Two short rails, running across the cabinet, carry the coolant tank of a chiller. Yearly need: 80.

Distances are to the left of the cabinet's middle, heights above the floor. At its outer end the rail meets a steel side rail, whose inner face is at 349 mm and whose top is at 1140 mm. Near its inner end it rests on a steel post, 32 mm square, which reaches from 34 to 66 mm and ends at a height of 1108 mm. A tie between the two rails meets its side at 68 mm.

The tank's foot lies on an insulating pad, 40 mm wide, that runs along this rail and over the side rail, at 1140 mm, and ends at 21 mm. An M8 bolt comes down through it at 35 mm and must be removable from above.

The filled tank weighs about 110 kg, half of it on each rail.

Between the post's top and the pad there are 1140 − 1108 = 32 mm, and a 32 mm square tube fills them exactly, level with the side rail. Mild steel lets it be welded to rail, post and tie.

Half the tank is 540 N. Even if it all pressed at the middle of the 283 mm free span, 540 × 283 / 4 = 38 N m over 2.9 cm³ is 13 MPa, so a 3 mm wall is ample.

The tube is sawn to 329 mm. It ends 20 mm from the cabinet's middle, 1 mm past the pad, so that the pad is supported to its end.

One 11 mm hole in the top face, 15 mm from the inner end, takes an M8 blind rivet nut. The bolt can then be undone from above with no spanner below. The post stands right under that end, so the bolt's pull hardly bends the rail.

It is drilled in a jig and powder coated with the frame.

CAD program (FreeCAD, mm):

```python
"""Shelf rail. z runs from its outer end, at the side rail, toward the cabinet's middle; y points up, and is 0 at half the tube's height."""

import FreeCAD as App
import Part
from FreeCAD import Vector

RIVET_M8_HOLE = 11
WIDTH = 762
TUBE, TUBE_R = 32, 4
TUBE_WALL = 3
Y_OUT, HALF = WIDTH / 2, TUBE / 2
Y_POST = Y_OUT - HALF
Y_IN = Y_OUT - TUBE
SHELF_END_Y = -20
TANK_Y = -200
TANK_BOLT_SPAN = 2 * (Y_POST + TANK_Y)


def rounded_bar(width, radius, length):
    """A square bar along z with rounded long edges."""
    bar = Part.makeBox(width, width, length, Vector(-width / 2, -width / 2, 0))
    return bar.makeFillet(radius, [e for e in bar.Edges if e.BoundBox.ZLength > length / 2])


length = Y_IN + SHELF_END_Y
bolt_z = Y_IN + TANK_Y + TANK_BOLT_SPAN / 2  # from the rail's start to the tank bolt

tube = rounded_bar(TUBE, TUBE_R, length)
tube = tube.cut(rounded_bar(TUBE - 2 * TUBE_WALL, TUBE_R - TUBE_WALL, length))
tube = tube.cut(Part.makeCylinder(RIVET_M8_HOLE / 2, TUBE_WALL + 2, Vector(0, HALF, bolt_z), Vector(0, -1, 0)))

result = tube
Part.show(result)
```
